This hollow shaft carries a robot wrist's bend drive from a ring gear to a bevel mesh. Datum is the crossing of the two axes, which bend by 60°; all distances run back from it. The mate is an equal bevel ring, module 3, 32 teeth, 8 mm wide.

The shaft runs in a 90 x 106 x 8 bearing at 50 to 58, with a 0.5 mm shim ahead of it that sets the mesh, and in a 70 x 86 x 8 bearing at 135 to 143. Behind that sits the ring gear, 70 mm bore, to 167, with a 4 x 4 x 18 key centred at 155. A second shaft of 60 mm turns inside; its front bearing, 60 x 76 x 8, must sit in this part at 32 to 40, and its rear one begins at 167. A ring of 100 mm bore has to pass over the teeth. Peak torque is 75 N m, in grease. 300 a year.

Teeth, bearing seats and key seat belong on one piece, since any joint between them would add runout or play. It is turned from 42CrMo4 tube, 144 mm long.

The bevel ring is 98.4 mm over its tips, so the 100 mm ring passes. At peak the teeth carry about 1.7 kN, near 190 MPa at the root.

Behind the teeth a 95 mm shoulder bears on the shim at 49.5 mm. Then come the 90 mm seat, a 72 mm tube and the 70 mm seat, which serves rear bearing and gear alike. Diameters fall toward the back, so the bearings and gear go on from there.

The bore is 62 mm, 1 mm clear of the inner shaft all round, and opens to a 76 mm seat for its front bearing. The key seat leaves 1.8 mm of wall; the key's side sees about 85 MPa. The end stops at 166 mm, 1 mm short of the next bearing.

Teeth and key seat are milled, the teeth hardened and the fits ground.

The part in build123d (millimetres):

```python
"""Bend sleeve. The crossing of the two axes is the origin and z points forward, so distances back from it are negative."""

import math
from typing import NamedTuple
from build123d import *

EDGE = 0.5  # lead-in of seats and turned edges
TIGHT = 0.01  # drawn on the seat of a bearing or a wrist gear, twice that from 50 mm; a little over k5, to which the seats are ground


def polar(radius, angle):
    return radius * math.cos(math.radians(angle)), radius * math.sin(math.radians(angle))


def turned(corners, plane=Plane.XY, mode=Mode.ADD, blend=()):
    """Revolves (diameter, height) corners about the plane's normal; blend lists (corner, radius)."""
    with BuildSketch(Plane(plane.origin, plane.x_dir, -plane.y_dir)) as half:
        Polygon(*[(d / 2, z) for d, z in corners], align=None)
        for k, radius in blend:
            fillet(half.vertices().sort_by_distance((corners[k][0] / 2, corners[k][1]))[0], radius)
    revolve(half.sketch, Axis(plane.origin, plane.z_dir), mode=mode)


def steps(start, *rows):
    """Corners of a stepped round, from a start height through rows of (diameter, to height)."""
    heights = [start, *(z for _, z in rows)]
    return [(d, z) for (d, end), begin in zip(rows, heights) for z in (begin, end)]


class Turning(NamedTuple):
    """A lathe piece: (diameter, height) corners outside and inside, rising; grooves in both (root diameter, from, width);
    and a thread (diameter, pitch, from, to)."""
    outside: list
    inside: list
    grooves: tuple = ()
    inner_grooves: tuple = ()
    thread: tuple = ()

    def is_nut(self):
        return bool(self.thread) and self.thread[0] == self.inside[0][0]

    def corners(self):
        """The half section, with a lead-in on each square outer edge."""
        loop, out = [Vector(d / 2, z) for d, z in self.outside + self.inside[::-1]], []
        for before, corner, after in zip(loop[-1:] + loop, loop, loop[1:] + loop[:1]):
            a, b = corner - before, after - corner
            if corner.X and min(a.length, b.length) > 1.8 * EDGE and a.normalized().cross(b.normalized()).Z > 0.999:
                edge = min(EDGE, 0.3 * min(a.length, b.length))
                out += [corner - a.normalized() * edge, corner + b.normalized() * edge]
            else:
                out.append(corner)
        return [(2 * p.X, p.Y) for p in out]

    def build(self):
        turned(self.corners())
        for grooves, out in ((self.grooves, 8), (self.inner_grooves, -8)):
            for root, z, width in grooves:
                turned([(root, z), (root + out, z), (root + out, z + width), (root, z + width)], mode=Mode.SUBTRACT)


def machine(features):
    for feature in features:
        feature.cut()


def involute_half_width(module, teeth, radius, backlash):
    """Half the angle that a 20 degree tooth fills at a radius, in degrees."""
    base = module * teeth / 2 * math.cos(math.radians(20))
    unrolled = [math.tan(a) - a for a in (math.radians(20), math.acos(min(1, base / radius)))]
    return math.degrees((math.pi / 2 - backlash / module) / teeth + unrolled[0] - unrolled[1])


class Bevel(NamedTuple):
    """Straight stub teeth of one of two equal rings whose axes are tilted; side is the way from the ring to the apex."""
    module: float
    teeth: int
    width: float
    tilt: float
    apex: float = 0
    side: int = 1
    first_gap: float = 0
    backlash: float = 0.015  # off each ring; a shim sets it
    addendum: float = 2.4
    dedendum: float = 3.2

    def cone(self):
        return self.module * self.teeth / 2 / math.cos(math.radians(self.tilt / 2))

    def toe(self):
        return 1 - self.width / self.cone()

    def point(self, share, height, across=0):
        """A point of the first gap: its share of the cone distance, and its height and half width at the heel."""
        (r, z), (dz, dr) = polar(self.cone(), self.tilt / 2), polar(height, self.tilt / 2)
        return Vector((r + dr) * share, across * share, self.apex + self.side * (dz - z) * share)

    def corner(self, share, height):
        p = self.point(share, height)
        return round(2 * p.X, 2), round(p.Z, 2)

    def tips(self):
        """The blank's face cone, from toe to heel."""
        return [self.corner(self.toe(), self.addendum), self.corner(1, self.addendum)]

    def dish(self, bore):
        """Where the blank's front cone meets its bore."""
        d, z = self.tips()[0]
        return bore, round(z - self.side * (d - bore) / 2, 2)

    def flank(self):
        """(height, half width of the gap) at root, pitch line and over the tip."""
        teeth = self.teeth / math.sin(math.radians(self.tilt / 2))
        pitch = self.module * teeth / 2
        spots = [polar(pitch + h, 180 / teeth - involute_half_width(self.module, teeth, pitch + h, self.backlash))
                 for h in (-self.dedendum, 0, self.addendum + 0.4)]
        return [(x - pitch, y) for x, y in spots]

    def cut(self):
        sections = []
        for share in (self.toe() - 0.2, 1.15):
            a, b = ([self.point(share, h, way * w) for h, w in self.flank()] for way in (1, -1))
            sections.append(Wire([Edge.make_three_point_arc(*a), Edge.make_line(a[2], b[2]),
                                  Edge.make_three_point_arc(*b[::-1]), Edge.make_line(b[0], a[0])]))
        gap = Solid.make_loft(sections, ruled=True)
        with PolarLocations(0, self.teeth, self.first_gap):
            add(gap, mode=Mode.SUBTRACT)


class Keyseat(NamedTuple):
    """The seat of a round-ended DIN 6885 key on +x of a shaft: its floor's radius, its middle's height, the key's sizes."""
    floor: float
    z: float
    width: float
    length: float

    def plane(self):
        return Plane((self.floor, 0, self.z), (0, 0, 1), (1, 0, 0))

    def top(self):
        """How far the hub's keyway reaches from the axis."""
        return self.floor + self.width + 0.3

    def cut(self):
        with BuildSketch(self.plane()) as slot:
            SlotOverall(self.length, self.width)
        extrude(slot.sketch, self.width, mode=Mode.SUBTRACT)

    def cut_hub(self, z0, z1):
        with Locations((0, 0, z0)):
            Box(self.top(), self.width, z1 - z0, align=(Align.MIN, Align.CENTER, Align.MIN), mode=Mode.SUBTRACT)


WRIST_TILT = 60  # degrees between the two axes
GEAR_Z = {"roll": -151, "bend": -175, "twist": -191}


class Bearing(NamedTuple):
    name: str
    bore: float
    outside: float
    width: float

    def journal(self):
        return self.bore + TIGHT * (2 if self.bore >= 50 else 1)


SLEEVE_BEARING = Bearing("angular thin section bearing 90 x 106 x 8", 90, 106, 8)
TAIL_BEARING = Bearing("angular thin section bearing 70 x 86 x 8", 70, 86, 8)
CORE_BEARING = Bearing("angular thin section bearing 60 x 76 x 8", 60, 76, 8)
SHIM_T = 0.5
SLEEVE_BEARING_Z = -58
TAIL_BEARING_Z = -143
CORE_BEARING_Z = (GEAR_Z["bend"], -40)
BEND_BEVEL = Bevel(3, 32, 8, WRIST_TILT)
BEND_KEY = Keyseat(TAIL_BEARING.bore / 2 - 2.2, TAIL_BEARING_Z - 12, 4, 18)
TAIL_SHOULDER, SLEEVE_SHOULDER = TAIL_BEARING_Z + TAIL_BEARING.width, SLEEVE_BEARING_Z + SLEEVE_BEARING.width
BEND_SLEEVE_END = CORE_BEARING_Z[0] + CORE_BEARING.width + 1
BEND_SLEEVE = Turning(
    [*steps(BEND_SLEEVE_END, (TAIL_BEARING.journal(), TAIL_SHOULDER + 2), (TAIL_BEARING.bore + 2, SLEEVE_BEARING_Z - 1),
            (SLEEVE_BEARING.journal(), SLEEVE_SHOULDER + SHIM_T), (SLEEVE_BEARING.bore + 5, -38), BEND_BEVEL.tips()[1]), BEND_BEVEL.tips()[0]],
    steps(BEND_SLEEVE_END, (CORE_BEARING.bore + 2, CORE_BEARING_Z[1] - 12), (CORE_BEARING.outside - 5, CORE_BEARING_Z[1]), BEND_BEVEL.dish(CORE_BEARING.outside)))
turning = BEND_SLEEVE
cuts = [BEND_BEVEL, BEND_KEY]
keyway = None

with BuildPart() as piece:
    turning.build()
    if keyway:
        keyway.cut_hub(turning.inside[0][1], turning.inside[-1][1])
    machine(cuts)

result = piece.part
```
